A gripper's motor drives a shaft beside it through gears. This part separates the motor's room from the gears and holds the shaft's lower bearing. Datum: this part's underside at Z 0, Z away from the motor, X 0 at the gripper's middle; millimetres.

- Frame above at Z 7 and cradle below at Z 0, both X −74.5 to 69.5, Y ±24.
- Bearing 17 × 6 at X 52.5, from Z 0; radial load under 40 N.
- Rotating hub, 32 across, passes at X 7.5. The rotor's top is at Z −2 and reaches an estimated 77 °C.
- 3 mm dowels: to the frame at (−67, 17.5), (13, −20.5); to the cradle at (−29, −17.5), (48, 18).
- M3 screws from below: through to the frame at (−38.5, ±17.5), and at (21, ±19.5) with their heads sunk in this part, since the rotor turns beneath them; ending here at (62, ±17.5).
- Controller board hangs with its top at Z −3.4; holes at X −71.5 and −31.5, Y ±6.6. A ledge on the cradle holds up its inner end, at X −29.
- Yearly need: three.

Heat settles the material. With a 77 °C rotor 2 mm away PLA would soften; ABS is good to about 80 °C and prints on the same machine. The plate is 7 mm thick, enough for the 6 mm bearing and a 1 mm lip over its outer ring.

ABS grows faster than steel, by 17 × 78e-6 = 0.0013 mm a kelvin across the seat. I therefore bore the seat to 16.92 mm. Of the 0.08 mm press, about 0.047 mm is left when the seat has warmed by 25 K.

The bearing seat and the four dowel holes are machined in one set-up, because they place the shaft against the motor. The dowels press in here, at 2.98 mm. The hub's hole is 35 mm, which leaves 1.5 mm all round. Four short posts under the plate carry the controller, and two of them take its screws.

I print it on its top face, posts upward, with a brim against warping.

The part in build123d (millimetres):

```python
"""Gear deck. Heights here are the gripper's own: the underside, Z 0 in the brief, lies at Z 67."""

from build123d import *

SIDES = (-1, 1)
CLEAR = {2: 2.4, 2.5: 2.9, 3: 3.4}  # clearance holes
BORE = {2.5: 5.2, 3: 6.2}  # counterbores
INSERT_HOLE_L = 5.5
LEAD_IN = 0.4
PRESS = 0.04  # the dowel holes take half of this as interference
DECK_PRESS = 0.08  # interference of the bearing seat, enough that its ABS still grips when the motor has warmed it
DECK_Z = 67
FRAME_Z = 74
FRAME_X, FRAME_Y = (-74.5, 69.5), 24
STACK_BOLTS = [(-38.5, s * 17.5) for s in SIDES]
DECK_BOLTS, DECK_BOLT_Z = [(21, s * 19.5) for s in SIDES], 70.2
NOSE_BOLTS = [(62, s * 17.5) for s in SIDES]
FRAME_DOWELS, CRADLE_DOWELS = [(-67, 17.5), (13, -20.5)], [(-29, -17.5), (48, 18)]  # pressed flush into the deck; one of the cradle's pair is near the drive shaft
DOWEL_D = 3
MODULE = 1
PINION_TEETH = 30
WHEEL_TEETH = 60
DRIVE_X = 52.5
MOTOR_X = DRIVE_X - MODULE * (PINION_TEETH + WHEEL_TEETH) / 2
HUB_D = 32
BEARING_D = 17
BEARING_W = 6
PCB_T = 1.6
CONTROLLER_Z = 62
CONTROLLER_HOLES = [(x, s * 6.6) for x in (-71.5, -31.5) for s in SIDES]
BASE = (Align.CENTER, Align.CENTER, Align.MIN)
UP, DOWN = (0, 0, 1), (0, 0, -1)
CUT = Mode.SUBTRACT


def both(v):
    return (-v, v)


def block(xs, ys, zs, mode=Mode.ADD):
    with Locations((min(xs), min(ys), min(zs))):
        Box(*(abs(b - a) for a, b in (xs, ys, zs)), align=Align.MIN, mode=mode)


def rod(d, start, way, length, mode=Mode.ADD):
    with Locations(Plane(start, z_dir=way)):
        Cylinder(d / 2, length, align=BASE, mode=mode)


def hole(d, start, way, length):
    rod(d, start, way, length, CUT)


def lead_in(d, start, way, size=LEAD_IN):
    with Locations(Plane(start, z_dir=way)):
        Cone(d / 2 + size, d / 2, size, align=BASE, mode=CUT)


def insert_hole(m, start, way, length=INSERT_HOLE_L):
    hole(m + 1, start, way, length)


with BuildPart() as deck:
    block(FRAME_X, both(FRAME_Y), (DECK_Z, FRAME_Z))
    with Locations(*CONTROLLER_HOLES):
        rod(5.4, (0, 0, DECK_Z), DOWN, DECK_Z - CONTROLLER_Z - PCB_T)
    with Locations(*CONTROLLER_HOLES[:2]):
        hole(1.8, (0, 0, CONTROLLER_Z), UP, 8)
    hole(HUB_D + 3, (MOTOR_X, 0, DECK_Z), UP, FRAME_Z)
    hole(BEARING_D - DECK_PRESS, (DRIVE_X, 0, DECK_Z), UP, BEARING_W)
    hole(BEARING_D - 2.5, (DRIVE_X, 0, DECK_Z), UP, FRAME_Z)
    lead_in(BEARING_D - DECK_PRESS, (DRIVE_X, 0, DECK_Z), UP)
    with Locations(*STACK_BOLTS, *DECK_BOLTS):
        hole(CLEAR[3], (0, 0, DECK_Z), UP, FRAME_Z)
    with Locations(*DECK_BOLTS):
        hole(BORE[3], (0, 0, DECK_Z), UP, DECK_BOLT_Z - DECK_Z)
    with Locations(*NOSE_BOLTS):
        insert_hole(3, (0, 0, DECK_Z), UP, FRAME_Z)
    with Locations(*FRAME_DOWELS, *CRADLE_DOWELS):
        hole(DOWEL_D - PRESS / 2, (0, 0, DECK_Z), UP, FRAME_Z)

result = deck.part
```
